At each end of a gantry beam, a square polyurethane buffer catches the carriage if it overruns, and this part backs that buffer. It stands on a 12 mm base plate, 110 mm high, bolted to the beam. Measured from the base plate's outer face, the buffer's axis is 58 mm out; the buffer is 80 × 80 mm and has an M12 stud 11 mm long. A 12 mm rib behind the part reaches 95 mm out from the base. The carriage, 315 kg at 0.5 m/s, is stopped in about 20 mm, which gives a peak of 4 kN along the buffer's axis. The hall is dry and dusty; 120 are needed a year.

The buffer needs a flat back and a thread, so this is a laser-cut rectangle of S235, 100 × 84 × 12 mm, welded to base and rib and zinc-plated with them. The 84 mm height leaves 2 mm beyond the buffer on each side. At 100 mm long it reaches 2 mm past the buffer's outer edge.

The single hole is tapped M12, 58 mm from the welded edge and so 8 mm off the plate's middle. A thickness of 12 mm takes the whole 11 mm stud. The rib closes the back of the hole, so the thread is cut right through before welding, and the rib's welds stop 15 mm short of the hole's axis on either side.

Even without the rib, bending at the root would be 4,000 N × 58 mm / (84 × 12² / 6 mm³) = 115 MPa, about half the steel's yield strength. The rib adds stiffness.

The part in build123d (millimetres):

```python
"""Buffer upright.

The origin is the plate's middle: the edge welded to the base plate's outer face is x = -50.
The buffer sits on z = 0, the rib on z = 12. BUFFER_Y is the buffer's axis from the beam's face, under the base plate.
"""

from build123d import *

BUFFER_Y = -70
BUFFER_BASE = (160, 110, 12)
X, Y, Z = Vector(1, 0, 0), Vector(0, 1, 0), Vector(0, 0, 1)
WAY = {"X": X, "Y": Y, "Z": Z}
CUT, MIDDLE = Mode.SUBTRACT, [(0, 0)]


def across(axis, level):
    return {"X": Plane.YZ.offset(level), "Y": Plane.XZ.offset(-level), "Z": Plane.XY.offset(level)}[axis]


def pull(sketch, axis, a, b, mode=Mode.ADD):
    extrude(sketch.sketch, amount=b - a, dir=WAY[axis], mode=mode)


def slab(axis, a, b, w, h, at=MIDDLE, r=0, mode=Mode.ADD):
    with BuildSketch(across(axis, a)) as s, Locations(*at):
        RectangleRounded(w, h, r) if r else Rectangle(w, h)
    pull(s, axis, a, b, mode)


def rod(axis, a, b, d, at=MIDDLE, mode=Mode.ADD):
    with BuildSketch(across(axis, a)) as s, Locations(*at):
        Circle(d / 2)
    pull(s, axis, a, b, mode)


def hole(axis, a, b, d, at=MIDDLE):
    rod(axis, a, b, d, at, CUT)


def plate(size, *patterns, r=5):
    """A flat plate on z = 0, with (diameter, places) patterns of holes."""
    with BuildPart() as p:
        slab("Z", 0, size[2], *size[:2], r=r)
        for d, places in patterns:
            hole("Z", 0, size[2], d, places)
    return p.part


result = plate((100, 84, BUFFER_BASE[2]), (12, [(-BUFFER_Y - BUFFER_BASE[2] - 50, 0)]), r=0)
```
